- Links two rail carriages to the plate that carries one side of a gripper's fork. Datum: on the rail's axis, midway between the carriages; x outward.
- Above: two size 20 carriages at x = ±40, 77.5 mm long, each with four M5 threads on 36 × 32 mm, 6.5 deep.
- Beside: an upright 15 mm aluminium plate, its face 25 mm from the rail's axis, spanning x = −15 to 95.
- Rubber stops, 35 mm across, reach 10 mm below the carriages' underside. At the ends of travel they must be met at x = 95, on the rail's axis, and at x = −84, centred 30 mm to the side away from the upright plate.
- Swinging sacks load the upright joint with 470 N m in its own plane.
- 1,600 a year.

The side joint is the hard one. Screws alone would have to hold 470 N m by friction, so two 8 mm dowels stand 88 mm apart and take 470 / 0.088 = 5.3 kN each. Set 15 mm deep, they press on the aluminium with 44 MPa. Two M10 screws between them only clamp.

That asks for a 20 mm thick edge, so the piece is laser-cut from 20 mm 6061 plate, 179 long and 60 wide. The joint's edge is cut 1.5 mm oversize and milled, because a laser edge isn't square enough to seat the upright plate. Eight 5.5 mm holes take the carriages' screws and lie clear of the threads in the edge. The width reaches 35 mm to the inner side of the rail, so the end also meets the offset stop.

The part in build123d (millimetres):

```python
"""Saddle. The brief's datum lies at x = -48, y = 185 here; the carriages sit on the face at z = 20, and the upright plate on the edge at y = 210."""

import math
from collections import namedtuple
from build123d import *

Hub = namedtuple("Hub", "x y r")
STOCK = 4  # planed()'s default; the saddle's edge has EDGE_STOCK instead
PLUG_D = 14  # M14 x 1.5, not used here
LATCH_THREAD = 22  # M22 x 1.5, not used here
PITCH = {3: 0.5, 4: 0.7, 5: 0.8, 6: 1, 8: 1.25, 10: 1.5, 12: 1.75, PLUG_D: 1.5, 16: 2, 20: 2.5, LATCH_THREAD: 1.5, 24: 3}
CLEAR = {3: 3.4, 4: 4.5, 5: 5.5, 6: 6.6, 8: 9, 10: 11, 12: 13.5, 16: 17.5, 20: 22, 24: 25}
RAIL_Y = 185
BLOCK_HOLES = (36, 32)
RAIL_BLOCKS = (-88, -8)  # two on each of two rails take the swung sack's 940 N m, 470 a rail, as forces: 6.4 kN each, of a static rating of 27.8
SADDLE_X, SADDLE_W, SADDLE_T = (-132, 47), 60, 20
EDGE_STOCK, GRIPPER_DOWEL, GRIPPER_DOWEL_IN = 1.5, (8, 30), 15  # on cut edges that are milled; the dowels that carry the gripper's joints, and their depth in the blind side
HANGER_Y = 210
HANGER_TOP = (-63, 47)
HANGER_SCREWS, HANGER_PINS = 60, 88  # each dowel takes 5.3 kN when the sack is swung
FLIP = Rot(180, 0, 0)
CENTRE = [(0, 0)]


def corners_of(dx, dy, x=0, y=0):
    return [(x + i * dx / 2, y + j * dy / 2) for i in (-1, 1) for j in (-1, 1)]


def pair(at, dx):
    return [(at[0] - dx / 2, at[1]), (at[0] + dx / 2, at[1])]


def far(z, x=0, y=0):
    """A face that looks along -z."""
    return Pos(x, y, z) * FLIP


def facing(origin, normal, x_dir):
    return Plane(origin, x_dir, normal).location


def arcs_of(outline):
    """Centre, signed radius and the headings in and out, for each corner or hub of an outline."""
    def heading(a, b):
        ra, rb = (p.r if isinstance(p, Hub) else 0 for p in (a, b))
        return math.atan2(b[1] - a[1], b[0] - a[0]) - math.asin((rb - ra) / math.dist(a[:2], b[:2]))

    arcs = []
    for before, here, after in zip(outline[-1:] + outline, outline, outline[1:] + outline[:1]):
        x, y, r = here
        start = heading(before, here)
        turn = (heading(here, after) - start) % math.tau
        if not isinstance(here, Hub):
            turn = (turn + math.pi) % math.tau - math.pi
            r = math.copysign(r, turn)
            x, y = x - r / math.cos(turn / 2) * math.sin(start + turn / 2), y + r / math.cos(turn / 2) * math.cos(start + turn / 2)
        arcs.append((x, y, r, start, start + turn))
    return arcs


def contour(outline, z=0, inset=0):
    arcs = [[Vector(x + (r - inset) * math.sin(t), y - (r - inset) * math.cos(t), z) for t in (a, (a + b) / 2, b)] for x, y, r, a, b in arcs_of(outline)]
    return Wire([edge for arc, after in zip(arcs, arcs[1:] + arcs[:1]) for edge in (Edge.make_three_point_arc(*arc), Edge.make_line(arc[2], after[0]))])


def oblong(w, h, r, x=0, y=0):
    return [(x - w / 2, y - h / 2, r), (x + w / 2, y - h / 2, r), (x + w / 2, y + h / 2, r), (x - w / 2, y + h / 2, r)]


def spun(profile):
    """A body of revolution about z, from (radius, z) points."""
    return Solid.revolve(Face(Wire.make_polygon([(r, 0, z) for r, z in profile])), 360, Axis.Z)


def plate(outline, thickness, holes=(), windows=()):
    """Extrudes a cut plate into the part being built; holes: (diameter, points)."""
    with BuildSketch() as blank:
        add(Face(contour(outline)))
        for window in windows:
            add(Face(contour(window)), mode=Mode.SUBTRACT)
        for d, points in holes:
            with Locations(*points):
                Circle(d / 2, mode=Mode.SUBTRACT)
    extrude(blank.sketch, thickness)


Cut = namedtuple("Cut", "kind face at d depth inner lead", defaults=(0, 0))


def planed(face, size, stock=STOCK, at=CENTRE):
    return Cut("plane", face, at, size, stock)


def drilled(face, d, depth, at=CENTRE, sink=0):
    return Cut("drill", face, at, d, depth, 0, sink and (sink - d) / 2)


def tapped(face, d, depth, at=CENTRE):
    return Cut("tap", face, at, d, depth, round(d - PITCH[d], 2))


def reamed(face, d, depth, at=CENTRE):
    return Cut("ream", face, at, d, depth, d - 0.3)


def drill_depth(cut):
    return cut.depth + (3 * PITCH[cut.d] if cut.kind == "tap" else 0)


def cutter(cut):
    """The metal that one feature takes away."""
    r, inner, depth, lead = cut.d / 2 if cut.kind != "plane" else 0, cut.inner / 2, cut.depth, cut.lead
    mouth = [(r, -lead), (r + lead, 0), (r + lead, 1), (0, 1)] if lead else [(r, 3), (0, 3)]
    if cut.kind == "plane":
        return Pos(-cut.d[0] / 2, -cut.d[1] / 2) * Solid.make_box(*cut.d, depth + 1)
    if cut.kind == "face":
        return Solid.make_cylinder(r, depth + 1)
    if cut.kind == "recess":
        return Pos(0, 0, -depth) * Solid.make_cylinder(r, depth)
    if cut.kind == "bore":
        return spun([(0, -depth), (r, -depth), *mouth])
    if cut.kind in ("spigot", "groove"):
        return spun([(inner, -depth), (r, -depth), (r, 0), *([(inner - lead, 0), (inner, -lead)] if lead else [(inner, 0)])])
    core, deep = inner or r, drill_depth(cut)
    point = [(0, -deep - core * math.tan(math.radians(31 if cut.kind == "ream" else 20))), (core, -deep)]
    return spun(point + ([(core, -depth)] if deep > depth else []) + ([(r, -depth)] if inner else []) + mouth)


def spots(cut, lift=0):
    """A place on each of a feature's holes, lift above its face."""
    return [cut.face * Pos(x, y, lift) for x, y in cut.at]


def machine(cuts):
    """Cuts the named features from the part being built."""
    for cut in cuts.values():
        add([place * cutter(cut) for place in spots(cut)], mode=Mode.SUBTRACT, clean=False)


Blank = namedtuple("Blank", "outline thickness holes windows", defaults=((), ()))
SADDLE_L = SADDLE_X[1] - SADDLE_X[0]
HANGER_MID = sum(HANGER_TOP) / 2
SADDLE_BLANK = Blank(oblong(SADDLE_L, SADDLE_W + EDGE_STOCK, 1, sum(SADDLE_X) / 2, HANGER_Y - (SADDLE_W - EDGE_STOCK) / 2), SADDLE_T)
SADDLE_EDGE = facing((0, HANGER_Y, SADDLE_T / 2), (0, 1, 0), (1, 0, 0))
SADDLE_CUTS = {"screw holes": drilled(far(0), CLEAR[5], SADDLE_T + 1, [at for x in RAIL_BLOCKS for at in corners_of(*BLOCK_HOLES, x, -RAIL_Y)]),
               "hanger face": planed(SADDLE_EDGE, (SADDLE_L + 2, SADDLE_T + 4), EDGE_STOCK, [(sum(SADDLE_X) / 2, 0)]),
               "hanger threads": tapped(SADDLE_EDGE, 10, 23, pair((HANGER_MID, 0), HANGER_SCREWS)),
               "dowel holes": reamed(SADDLE_EDGE, GRIPPER_DOWEL[0], GRIPPER_DOWEL_IN + 1, pair((HANGER_MID, 0), HANGER_PINS))}


def heading(place, local=(0, 0, 1)):
    return [round(c, 6) + 0.0 for c in ((place * Pos(*local)).position - place.position).normalized()]


blank = SADDLE_BLANK
cuts = SADDLE_CUTS

with BuildPart() as piece:
    plate(*blank)
    machine(cuts or {})

result = piece.part
```
